Behind this cover lies a robot's 19 kg lamp battery, which slides out sideways for service. The cover closes one long side of the battery space. Measures are from the robot's centre line (x outward, y along) and from the floor.

- Two 45 mm posts, x = 135 to 180, with inner faces at y = ±265. Their slots, at x = 157.5, hold M6 nuts at z = 403 and 523.
- A plate below, top at z = 363, edge at x = 215; a cabinet above, underside at z = 563. Two screw heads hang 4 below the cabinet, at (232.5, ±52.5).
- Battery straps reach out to x = 143.
- Two hexagon bolt heads on the plate at (170, ±240), 18.5 across corners and 6.4 high. The cover goes in and out horizontally past them.
- One technician removes it from outside with a key, once the lamp cassette that hangs in front is off. It carries no load but its own weight.
- Dry, indoors, in view; black.
- 40 a year.

A shallow channel in 2 mm 5052 sheet does it: a web with a 30 mm flange at each end. It is laser cut, folded twice and powder coated black, and weighs about 0.6 kg.

The flanges point outward, so the four M6 screws are driven from outside, into the nuts in the posts' slots. Their holes lie 11.5 out from the web's back, which puts the web at x = 146 to 148, 3 clear of the straps, and the flange edges at 176, inside the posts' outer face.

Over the flanges it measures 529 in an opening of 530. It slips in, and the screws spring the flanges out to the posts. The height is 198 in 200. On its way in or out the cover dips 4 beyond the plate's edge, to pass under the cabinet's two screw heads.

The lower edge would strike the bolt heads on its way in, so two notches, 20 wide and 12 high, pass over them with 6.6 to spare. They leave small openings at the bottom, which is the price of a cover that comes off without touching those bolts.

The model, in CadQuery:

```python
"""Tier side."""

import cadquery as cq

DECK_Z = 352
COLUMN_Y = 240
PROFILE = 45
ADAPTER_T = 8
ADAPTER_Z = DECK_Z + 3  # underside of the plate below
TIER_Z, TIER_X = ADAPTER_Z + ADAPTER_T, 157.5
CABINET = 620
CABINET_Z = 563
SPAN = CABINET - 2 * PROFILE
TIER_OPENING = (2 * TIER_X - PROFILE, CABINET_Z - TIER_Z)
TIER_SIDE_X, TIER_SIDE_FLANGE, TIER_SIDE_PITCH, BOLT_NOTCH = 146, 30, 120, (20, 12)
SHEET_T = 2
FOLDED_SPAN = SPAN - 1  # over the flanges of the sheets that go in between two profiles; their screws spring them out
CLEAR = {3: 3.4, 4: 4.5, 5: 5.5, 6: 6.6, 8: 9, 10: 11}
SIDES = (1, -1)

TIER_SIDE_SCREWS = [(s * TIER_SIDE_PITCH / 2, TIER_X - TIER_SIDE_X) for s in SIDES]  # up from its middle, and out from its back


def make_tier_side():
    """It is screwed between two posts, and comes off for the lamp battery.

    Its origin is the middle of the web's back, at x = 146, y = 0, z = 463 on the robot. Here x runs along the robot, y up and z outward.
    """
    h, (notch, rise) = TIER_OPENING[1] / 2 - 1, BOLT_NOTCH
    inside = (
        cq.Workplane("XY", origin=(0, 0, SHEET_T))
        .box(FOLDED_SPAN - 2 * SHEET_T, 2 * h, TIER_SIDE_FLANGE - SHEET_T, centered=(True, True, False))
        .edges("|Y and <Z")
        .fillet(SHEET_T)
    )
    notches = (
        cq.Workplane("XY")
        .pushPoints([(s * COLUMN_Y, rise / 2 - h) for s in SIDES])
        .rect(notch, rise)
        .extrude(SHEET_T)
    )
    screws = cq.Workplane("YZ").pushPoints(TIER_SIDE_SCREWS).circle(CLEAR[6] / 2).extrude(SPAN, both=True)
    return (
        cq.Workplane("XY")
        .box(FOLDED_SPAN, 2 * h, TIER_SIDE_FLANGE, centered=(True, True, False))
        .edges("|Y and <Z")
        .fillet(2 * SHEET_T)
        .cut(inside)
        .cut(notches)  # passes over the bolt heads on the plate
        .cut(screws)
    )


result = make_tier_side()
```
